This shaft carries the two sprockets at one end of a tracked robot. All positions are from the robot's middle plane, the same on both sides.

Four 696 ball bearings (6 mm bore, 5 mm wide) support it: one on each side from 26 to 31 mm, and one from 51.5 to 56.5 mm. Between them sits a hub with a 6 mm bore, whose M3 set screw comes in at 42.35 mm. The drive enters at the left hub, and half of the 0.9 N m peak torque must reach the right one. Both set screws point the same way. One sprocket, 47.6 mm out, may carry the whole weight of 26 N.

A servo's case lies 5 mm above the shaft's centre line between the inner bearings. Nothing may stand out beyond 60 mm. The shaft is fitted from one side, through 13 mm openings. Dry use; four are made a year.

Bearings and hubs all have 6 mm bores, so the only free diameter is in the middle. I start from 7 mm bright stainless bar and leave the centre 52 mm as it is. Its shoulders at 26 mm locate the inner bearings, and its 3.5 mm radius passes 1.5 mm under the servo. Both ends are turned down to 6 mm and chamfered 0.3 mm. The total is 120 mm, enough to pass right through the outer bearings.

Each set screw bears on a milled flat, 0.5 mm deep and 6 mm long, centred at 42.35 mm. The flats lie on the same side, so one milling setup cuts both and the hubs stay in line.

Torque of 0.45 N m gives 16T/πd³ = 14 MPa, even on the 5.5 mm left across a flat. The 26 N on one sprocket, between bearings 25.5 mm apart, bends the shaft with about 6 MPa. Type 303 steel turns cleanly and needs no plating in dry use.

CAD program (CadQuery, mm):

```python
"""Axle."""

import cadquery as cq

LINK_Y = 46
CHAIN_W = 3.2
SPROCKET_T = 2.5
SPROCKET_Y = LINK_Y + (CHAIN_W - SPROCKET_T) / 2
CHEEK_Y = 26
CHEEK_T = 5
CHEEK_OUT = CHEEK_Y + CHEEK_T
AXLE_D, AXLE_MID_D, AXLE_Y, FLAT_DEEP, FLAT_L = 6, 7, 60, 0.5, 6
GEAR_W = 6.35
INNER_NOSE = 1
EDGE = 0.3
BEARING_W = 5
SHOULDER_Y = CHEEK_OUT - BEARING_W
FLANGE_Z, FLANGE_TOP = INNER_NOSE + GEAR_W, SPROCKET_Y - CHEEK_OUT
SET_SCREW_Z = (FLANGE_Z + FLANGE_TOP) / 2

flats = (
    cq.Workplane("XY")
    .pushPoints([(AXLE_D / 2 - FLAT_DEEP, 0, way * (CHEEK_OUT + SET_SCREW_Z)) for way in (-1, 1)])
    .box(AXLE_D, AXLE_D, FLAT_L, centered=(False, True, True))
)

axle = (
    cq.Workplane("XY")
    .circle(AXLE_D / 2)
    .extrude(AXLE_Y, both=True)
    .faces("<Z or >Z")
    .edges()
    .chamfer(EDGE)
    .union(cq.Workplane("XY").circle(AXLE_MID_D / 2).extrude(SHOULDER_Y, both=True))
    .cut(flats)
)

result = axle
```
